Sliding shed doors have a rail across the top and another across the bottom of each leaf, 80,000 rails a year. The leaf is 650 mm wide. Its sheets lie on the rail's front, screwed at 30, 295, 355 and 620 mm from one edge. At both edges the sheets fold back, leaving 649 mm inside and a gap 14.5 mm deep for the rail to enter.

At 75 and 575 mm, screws pass right through to the fittings: hangers in front of the top rail, each with a 4 mm peg 12 mm further along, and guides behind the bottom one. The guides are 3 mm blades that run 14 to 17 mm behind the sheets. The leaf weighs 6.7 kg, and wind puts 134 N on each rail.

Wind bends the rail between its fittings, 500 mm apart. A flat 30 x 1 mm strip would need over 1000 MPa. Folding two legs back makes a channel 30 mm high and 14 mm deep, and the stress falls to about 57 MPa.

The depth of 14 mm does two more jobs: the rail slips into the 14.5 mm gap between the sheets and their folded edges, and the legs' ends form a seat exactly where the guide blades must run.

Top and bottom use the same rail. It has 4.8 mm clearance holes for both fittings and both pegs, though the bottom rail leaves the peg holes empty. The sheet screws bite in four 3.2 mm pilots.

It is 1 mm galvanised steel, punched and roll-formed, 646 mm long, so it has 1.5 mm free at each end.

CAD program (FreeCAD, mm):

```python
"""Door rail. x runs along it from the middle of the leaf, not from its edge; z = 0 is the front, against the sheets."""

import FreeCAD as App
import Part
from FreeCAD import Vector

FRAME_T = 1
CLEAR_D, PILOT_D = 4.8, 3.2  # holes for ST4.2 tapping screws; the clearance holes also take the 4 mm pegs
LEAF_W, SEAM = 650, 325
DOOR_RAIL_H, DOOR_RAIL_D = 30, 14
PEG_AT = 12
LEAF_SCREWS, HANGERS = (30, SEAM - 30, SEAM + 30, LEAF_W - 30), (75, LEAF_W - 75)


def row(xs, y=0):
    """Places of holes along x."""
    return [(x, y) for x in xs]


def rounded_bar(length, width, height, radius):
    """Bar along x, up from the back of the rail, with its two long front edges rounded."""
    bar = Part.makeBox(length, width, height, Vector(-length / 2, -width / 2, -DOOR_RAIL_D))
    middle = -DOOR_RAIL_D + height / 2
    edges = [e for e in bar.Edges if e.BoundBox.XLength > length / 2 and e.CenterOfMass.z > middle]
    return bar.makeFillet(radius, edges)


clear = row([y + peg - LEAF_W / 2 for y in HANGERS for peg in (0, PEG_AT)])
pilot = row([y - LEAF_W / 2 for y in LEAF_SCREWS])

t, length = FRAME_T, LEAF_W - 4

inside = rounded_bar(length, DOOR_RAIL_H - 2 * t, DOOR_RAIL_D - t, t)
piece = rounded_bar(length, DOOR_RAIL_H, DOOR_RAIL_D, 2 * t).cut(inside)

holes = [
    Part.makeCylinder(d / 2, DOOR_RAIL_D, Vector(x, y, -DOOR_RAIL_D + t))
    for d, places in ((CLEAR_D, clear), (PILOT_D, pilot))
    for x, y in places
]

result = piece.cut(holes)
Part.show(result)
```
